Door of a vacuum chamber, with a window; 120 a year.

Datum: the middle of the chamber's rim; across / up, seen from the front.

- Rim: outside 150, bore 120. An FKM O-ring 130 × 4 of 60 Shore A stays in the door. Vacuum presses with 1.42 kN.
- Hinge axis 82 left, 5 before the rim. Fixed fingers, 9.5 high and 10 wide, stand at ±64 up, their rounded noses 5.5 before the axis, with 5.86 mm pins pointing away from the middle and a 0.5 washer on each pin. The door must settle flat on the rim, whatever the hinge's errors, and open 150°.
- Window: glass 92 × 6.5 on an O-ring 84 × 2, held by a ring M110 × 1 that must be lockable. View 80.
- Handle posts at 79.5 / ±48, on M4 screws that may not show. Pull: 100 N at most.
- Two magnets at 67 / ±56 and a switch pin at 60 / −68 have M4 studs 5 long and face the machine.
- RF must not escape: rim, door and ring make metal contact.
- Room: 125 to the right, 90 up and down.

The atmosphere seats this door with 1.42 kN, so the hinge only has to let it. The seal stands 0.9 proud; slots for the pins, with 0.05 of play on each side once anodised, let the hinge edge stand 0.85 off the rim, so it nips the seal by 0.05 when the door is swung shut. The atmosphere then draws the door flat on the rim, with 0.25 of travel to spare: a ring of 60 Shore A takes about 850 N to squeeze, where the usual 75 would take about 1.7 kN and hold the door off.

It is milled to 10 from 12 mm 6061 plate, sealing side first, and the window's thread is turned. Hard anodising protects it from the plasma, with bare lands where rim and window ring touch.

- **Dovetail 3.1 deep:** it squeezes the 4 mm O-ring by 22%. Its mouth of 3.7 keeps the ring in when the door is open, and a wider spot lets it be picked out.
- **Window:** the glass lies on a ledge 3.5 thick, flush with the door's face. A cross hole from the lower edge takes an M3 screw that locks the ring.
- **Outline 177 × 150,** bulging to 166 so that it laps the rim by 8.
- **Hinge edge:** half round, with notches 10.9 high for the fingers.
- **Handle holes** are counterbored from behind; the M4 threads are blind, so the front stays clean.

The part in build123d (millimetres):

```python
"""Door. Origin: the brief's datum, with the sealing face on z = 0; x points across, y up, and z (UP below) out of the machine."""

import math
from build123d import *

UP = (0, 0, 1)
DOWN = (0, 0, -1)
REAR = (0, 1, 0)
RIGHT = (1, 0, 0)
ON_FACE = (Align.CENTER, Align.CENTER, Align.MIN)
SIDES = (-1, 1)
PITCH = {3: 0.5, 4: 0.7, 5: 0.8, 6: 1, 8: 1.25}
CLEAR = {3: 3.4, 4: 4.5, 5: 5.5, 6: 6.6}
COUNTERBORE = {4: 8, 5: 10, 6: 11}
GROOVE = {1.5: (2, 1.15), 2: (2.7, 1.5), 2.5: (3.3, 1.9), 3: (4, 2.3)}  # by cord: width, depth
BORE = 120
DOOR_T, DOOR_H, DOOR_RIGHT, DOOR_CORNER, DOOR_BULGE, DOOR_BLEND = 10, 150, 90, 7, 166, 20
HINGE_OFF = 82
HINGE_UP = 64
NOTCH_H, NOTCH_FLOOR = 10.9, 6.6  # 0.4 of end play over both washers
PIN_D = 6
DOOR_FLOAT, DOOR_SPARE = 1, 0.2  # slots let the door settle flat on the rim, with travel to spare
DOOR_SEAL, DOVETAIL_W, DOVETAIL_DEEP, DOVETAIL_LAND, DOVETAIL_ANGLE = (130, 4), 7, 3.1, 0.25, 60
DOVETAIL_MOUTH = DOVETAIL_W - 2 * (DOVETAIL_DEEP - DOVETAIL_LAND) / math.tan(math.radians(DOVETAIL_ANGLE))
WINDOW_D = 80
GLASS_T = 6.5
WINDOW_SEAL = (84, 2)
LEDGE = DOOR_T - GLASS_T
RING_THREAD = 110
RING_RELIEF = 1.6
RING_LOCK_Z, RING_LOCK_SINK = 6.5, 19  # a set screw in the door's lower edge locks the window ring
HANDLE_AT = 79.5
HANDLE_PITCH = 96
HANDLE_SINK = 6
MAGNETS = [(67, s * 56) for s in SIDES]
DOOR_STUD = 5
DOOR_SWITCH_AT = (60, -68)


def at(point, way=UP, across=None):
    """The place at point whose z axis points along way."""
    return Plane(origin=point, x_dir=across or (REAR if way[0] else RIGHT), z_dir=way).location


def section(points, plane=Plane.XZ):
    with BuildSketch(plane) as sketch:
        with BuildLine():
            Polyline(*points, close=True)
        make_face()
    return sketch.sketch


def annulus(outer, inner, plane=Plane.XY):
    with BuildSketch(plane) as sketch:
        Circle(outer / 2)
        Circle(inner / 2, mode=Mode.SUBTRACT)
    return sketch.sketch


def drill(points, way, d, depth):
    """Holes in the part being built, entering at points along way."""
    with Locations(*[at(p, way) for p in points]):
        Cylinder(d / 2, depth, align=ON_FACE, mode=Mode.SUBTRACT)


def tap(points, way, m, depth, pitch=None):
    """Blind threads; the core hole runs two pitches deeper."""
    pitch = pitch or PITCH[m]
    drill(points, way, m, depth)
    drill(points, way, round(m - pitch, 1), depth + 2 * pitch)


def counterbore(points, way, m, sink, depth):
    drill(points, way, CLEAR[m], depth)
    drill(points, way, COUNTERBORE[m], sink)


def seal_groove(point, way, ring):
    """A face groove whose inner wall carries the O-ring against the atmosphere."""
    width, depth = GROOVE[ring[1]]
    extrude(annulus(ring[0] + 2 * width, ring[0], Plane(at(point, way))), depth, mode=Mode.SUBTRACT)


left, ring = -HINGE_OFF - DOOR_T / 2, sum(DOOR_SEAL) / 2
with BuildPart() as door:
    with BuildSketch() as outline:
        with Locations((-HINGE_OFF, 0)):
            Rectangle(DOOR_RIGHT + HINGE_OFF, DOOR_H, align=(Align.MIN, Align.CENTER))
        fillet(outline.vertices().group_by(Axis.X)[-1], DOOR_CORNER)
        with BuildSketch():
            Circle(DOOR_BULGE / 2)
            Rectangle(BORE, 2 * DOOR_BULGE, mode=Mode.INTERSECT)
        fillet(outline.vertices().filter_by_position(Axis.X, -BORE / 2, BORE / 2), DOOR_BLEND)
    extrude(amount=DOOR_T)
    with Locations(at((-HINGE_OFF, 0, DOOR_T / 2), REAR)):
        Cylinder(DOOR_T / 2, DOOR_H)  # the hinge edge is half round
    with Locations(*[(left, s * HINGE_UP, 0) for s in SIDES]):
        Box(DOOR_T + 2 * NOTCH_FLOOR, NOTCH_H, 3 * DOOR_T, mode=Mode.SUBTRACT)
    with BuildSketch(*[Plane.XZ.offset(s * DOOR_H / 2) for s in SIDES]):
        with Locations((-HINGE_OFF, (DOOR_T - DOOR_FLOAT) / 2 + DOOR_SPARE)):
            SlotCenterToCenter(DOOR_FLOAT, PIN_D, rotation=90)
    extrude(amount=DOOR_H / 2 - HINGE_UP, both=True, mode=Mode.SUBTRACT)
    thread = RING_THREAD / 2
    revolve(section([(0, 0), (WINDOW_D / 2, 0), (WINDOW_D / 2, LEDGE), (thread + 0.2, LEDGE), (thread + 0.2, LEDGE + RING_RELIEF), (thread, LEDGE + RING_RELIEF), (thread, DOOR_T), (0, DOOR_T)]), Axis.Z, mode=Mode.SUBTRACT)
    seal_groove((0, 0, LEDGE), DOWN, WINDOW_SEAL)
    flank = [(DOVETAIL_MOUTH / 2, 0), (DOVETAIL_MOUTH / 2, DOVETAIL_LAND), (DOVETAIL_W / 2, DOVETAIL_DEEP)]
    revolve(section([(ring + s * r, z) for s in SIDES for r, z in flank[::-s]]), Axis.Z, mode=Mode.SUBTRACT)
    drill([(0, -ring, 0)], UP, DOVETAIL_W + 1, DOVETAIL_DEEP)  # where the dovetail cutter goes in and the ring is picked out
    counterbore([(HANDLE_AT, s * HANDLE_PITCH / 2, 0) for s in SIDES], UP, 4, HANDLE_SINK, DOOR_T)
    tap([(u, w, 0) for u, w in [*MAGNETS, DOOR_SWITCH_AT]], UP, 4, DOOR_STUD + 1.2)
    drill([(0, -DOOR_BULGE / 2, RING_LOCK_Z)], REAR, 3, (DOOR_BULGE - RING_THREAD) / 2 + 1)  # M3 through, for the ring's lock screw
    drill([(0, -DOOR_BULGE / 2, RING_LOCK_Z)], REAR, CLEAR[3], RING_LOCK_SINK)

result = door.part
```
